Needed: 20,000 a year of the disc that keeps a cam roller's ring on its fixed axle. It also passes the clamping force of the axle's nut from the lever into the axle.

Datum: the axle's shoulder, with heights towards the lever.

- Seat on the axle: 16.14 mm across, ending at 2.7, with a 0.6 mm fillet at the shoulder. The disc must hold by itself in transport.
- Shoulder: flat out to 19.9 mm. Clamping force 17 kN.
- Ring: its thrust face, from 24.7 to 28 mm across, rubs lightly on the disc. Its recess is 29 mm across. Its outer face comes up to 2.1 and must clear the lever by 0.5 mm.
- Rubber lip: free bore 26.9 mm, to be stretched by 0.3 mm; it slides at height 1.25, give or take 0.1, and is pushed on from the shoulder side.
- Surroundings: grease inside, coolant mist outside.

Clamping and rubbing both call for a hard, flat disc. C45 is turned from tube, hardened, ground and blackened.

The thickness is 2.8 mm. This carries the lever's face past the end of the seat at 2.7 mm, so the nut clamps the disc and not the seat's end, and it leaves the ring 0.7 mm of clearance.

The bore is 16.1 mm, a 0.04 mm press fit. A 0.6 mm chamfer clears the shoulder's fillet. The shoulder then bears from 17.3 to 19.9 mm across, about 75 mm², so 17 kN gives some 230 MPa, which hardened C45 carries.

The rim is 27.2 mm across, to stretch the lip by 0.3 mm. Towards the shoulder it tapers to 26.8 mm over 0.5 mm, just under the lip's free bore, so the lip slides on without being cut. The flat inside that taper meets the ring's thrust face from 24.7 to 26.8 mm.

The part in FreeCAD (millimetres):

```python
"""Side plate."""

import math
import FreeCAD as App
import Part
from FreeCAD import Vector

EDGE_BREAK = 0.2
PLATE_T = 2.8
PLATE_BORE = 16.1
FLANGE_D = 27.2
RIM_CHAMFER = 0.5
RIM_LEAD, RIM_LEAD_L = 0.2, 0.5  # cone that opens the seal's lip
SEAT_R = 0.6  # ground fillet at the shoulder, under a chamfer of the plate


def rim(outside, inside):
    """Corners (radius, z) of the plate's rim, from the height of its outer face to that of its thrust face."""
    r, way = FLANGE_D / 2, math.copysign(1, inside - outside)
    return [(r - RIM_CHAMFER, outside), (r, outside + way * RIM_CHAMFER), (r, inside - way * RIM_LEAD_L), (r - RIM_LEAD, inside)]


bore_r = PLATE_BORE / 2
corners = [
    (bore_r, SEAT_R),
    (bore_r + SEAT_R, 0),
    *reversed(rim(PLATE_T, 0)),
    (bore_r + EDGE_BREAK, PLATE_T),
    (bore_r, PLATE_T - EDGE_BREAK),
]
points = [Vector(r, 0, z) for r, z in corners]
profile = Part.Face(Part.makePolygon(points + points[:1]))
plate = profile.revolve(Vector(0, 0, 0), Vector(0, 0, 1), 360)

result = plate
Part.show(result)
```
